The electrics of a slope mower stand in a box across its tail, and this part closes the bottom and the lower edge of the rear opening. Measure x from the machine's middle, y rearward from the front face of the box's 2 mm front wall, and z up from this part's underside. The side plates stand 612 mm apart; the front wall rests on this part at z 2; the rear panel's seal bears on a plane at y 138, held by M5 screws at x 0, ±148.5 and ±297, z 15; the opening's side strips begin at z 26. Two M5 screws for the battery strap pass up at x -55 and 279, y 70. It carries 7.8 kg of batteries, must let stray water out, and 300 are needed a year.

One folded sheet can be both floor and lower frame of the opening. I use 2 mm DC01, laser cut, with a single bend: the rear edge turns up into a 26 mm lip whose outer face is the sealing plane. The lip also stiffens the long free edge.

The panel's screws need threads that 2 mm sheet can't give, so the lip has five 6.4 mm holes for pressed-in M5 nuts. At z 15 they sit clear of the bend.

The sheet spans the full 612 mm and is welded to the side plates. At the front it runs 4 mm past the wall's face, which leaves a ledge for a fillet weld.

The strap's screws get 5.5 mm clearance holes. Two 6 mm drains lie near the rear corners, at x ±285, so that water leaves on whichever side is lower.

CAD program (build123d, mm):

```python
"""Box floor, drawn in its place on the machine: the brief's y 0 is y 340 here, and its z 0 is z 236."""

from build123d import *

SIDES = (1, -1)  # left, right; the nose faces -y
DOWN = (Align.CENTER, Align.CENTER, Align.MAX)
PLATE = 4  # side plates, beams, engine stand
SHEET = 2  # rear box
CLEAR = {4: 4.5, 5: 5.5, 6: 6.6, 8: 9, 10: 11}  # clearance holes
CLINCH = {5: (6.4, 8.7, 2), 6: (8.7, 11, 4)}  # clinch nuts: shank, body, height
HALF = 310  # outer face of a side plate
INNER = HALF - PLATE
BOX_Y = (340, 478)
BOX_Z = 236
BOX_LIP = 26
DRAINS, DRAIN_D = [(side * 285, 455) for side in SIDES], 6  # (x, y)
FLOOR_IN = BOX_Z + SHEET
SEAL_W = 15
PANEL_W = 609
PANEL_SCREW_X = (PANEL_W - SEAL_W) / 2
PANEL_SCREW_Z = 251
PANEL_ROW = [k * PANEL_SCREW_X / 2 for k in range(-2, 3)]
BATTERY = (151, 98, 95)
BATTERY_X = (36.5, 187.5)
BATTERY_Y = 410
FOAM_GAP = 4
STRAP_X = sum(BATTERY_X) / 2
STRAP_HALF = (BATTERY_X[1] - BATTERY_X[0] + BATTERY[0]) / 2 + FOAM_GAP
STRAP_BOLT = STRAP_HALF + 12


def folded(corners, t):
    """The section of a folded sheet about its middle line; the inside radius is one thickness."""
    with BuildSketch() as section:
        with BuildLine():
            FilletPolyline(*corners, radius=1.5 * t)
        trace(line_width=t)
    return section.sketch


def drill(plane, places, d, depth):
    """Holes that go from a plane against its normal."""
    with Locations(plane):
        with Locations(*places):
            Cylinder(d / 2, depth, align=DOWN, mode=Mode.SUBTRACT)


half = SHEET / 2
with BuildPart() as floor:
    extrude(Plane.YZ * folded([(BOX_Y[0] - 4, BOX_Z + half), (BOX_Y[1] - half, BOX_Z + half), (BOX_Y[1] - half, BOX_Z + BOX_LIP)], SHEET), INNER, both=True)
    drill(Plane.XY.offset(FLOOR_IN), [(STRAP_X + side * STRAP_BOLT, BATTERY_Y) for side in SIDES], CLEAR[5], SHEET)
    drill(Plane.XY.offset(FLOOR_IN), DRAINS, DRAIN_D, SHEET)
    drill(Plane.XZ.offset(SHEET - BOX_Y[1]), [(x, PANEL_SCREW_Z) for x in PANEL_ROW], CLINCH[5][0], SHEET)

result = floor.part
```
